On the left of a small camera gimbal, one part must hold both the tilt motor's stator and the tilt bearing, and close the side against weather. It fits a plastic fork with a 31 mm bore, 4.5 mm deep; depths run outward from that bore's inner face. The stator is 28 mm across and lies from 0.8 to 5 mm. The bearing, 4 x 9 x 4 mm, lies from 5.2 to 9.2 mm on a journal that ends flush with it. Three 0.4 mm leads with their plugs already on arrive from behind, 1.7 mm deep. An M2 set screw points radially at 2.25 mm, from straight below, a quarter turn from the leads. The motor gives 0.024 N m at its peak, the head weighs 77 g, and 120 a year are needed.

Stator and bearing must share one axis or the rotor rubs, so both seats are turned in the same piece of 6061, which also draws heat from the windings.

The 31.08 mm spigot presses 0.08 mm tight into the fork. Inside, a 28.04 mm bore takes the stator and a 9.02 mm bore the bearing, with a film of retaining compound. A 0.5 mm recess behind the bearing keeps the cap off the journal and inner ring.

Outside, a 35 mm rim stops against the fork, and a cone closes the cap at 11 mm, with 1.3 mm of metal over the recess.

A 2.5 mm slot, open at the inner end, slides over the leads, so their plugs needn't pass a hole. The set screw bears in a flat-bottomed spot 0.3 mm deep, which keeps the cap from turning or creeping out.

The part in FreeCAD (millimetres):

```python
"""Motor cap."""

import FreeCAD as App
import Part
from FreeCAD import Vector

BOND = 0.02
CHEEK_IN = 21
CHEEK_OUT = 25.5
CAP_SEATS, CAP_H = (31, 21), 11  # of the motor's cap on the left and the encoder's on the right, bored in line
CAP_RIMS = ((35, 2.5, 15), (24, 1.5, 13))  # diameter, height, crown
CAP_PRESS, CAP_SCREW, CAP_SPOT = 0.08, (2.25, 4), (2.1, 0.3)  # the set screw's place along the cap and its length; the flat that it bears on
TILT_MOTOR = (28, 18, 0.8, 5)
TILT_BEARING, TILT_BEARING_Z = (4, 5.6, 7.4, 9, 4), 5.2  # 684
FLEX_Z, FLEX_SLOT = 1.7, 2.5  # the leads are laid in, with their plugs on


def turn(points):
    """Revolves (radius, z) points about z."""
    profile = Part.makePolygon([Vector(r, 0, z) for r, z in points + points[:1]])
    return Part.Face(profile).revolve(Vector(0, 0, 0), Vector(0, 0, 1), 360)


side = 0
inside_d = TILT_MOTOR[0]

cheek, crown, (rim_d, rim_h, crown_d) = CHEEK_OUT - CHEEK_IN, TILT_BEARING_Z + TILT_BEARING[4], CAP_RIMS[side]
spigot, seat, inside = (CAP_SEATS[side] + CAP_PRESS) / 2, (TILT_BEARING[3] + BOND) / 2, inside_d / 2 + BOND
floor = [(0, crown + 0.5), (seat - 0.8, crown + 0.5), (seat - 0.8, crown), (seat, crown)]
cap = turn([(inside + 0.2, 0), (spigot - 0.3, 0), (spigot, 0.3), (spigot, cheek), (rim_d / 2, cheek), (rim_d / 2, cheek + rim_h), (crown_d / 2, CAP_H), (0, CAP_H),
            *floor, (seat, TILT_MOTOR[3] + 0.3), (seat + 0.3, TILT_MOTOR[3]), (inside, TILT_MOTOR[3]), (inside, 0.2)])

# it slides over the leads
slot = Part.makeBox(rim_d, FLEX_SLOT, FLEX_Z + FLEX_SLOT / 2, Vector(0, -FLEX_SLOT / 2, 0))
cap = cap.cut(slot)

# its set screw bears here
spot_y = CAP_SPOT[1] - CAP_SEATS[side] / 2
spot = Part.makeCylinder(CAP_SPOT[0] / 2, CAP_SCREW[1], Vector(0, spot_y - CAP_SCREW[1], CAP_SCREW[0]), Vector(0, 1, 0))
cap = cap.cut(spot)

result = cap
Part.show(result)
```
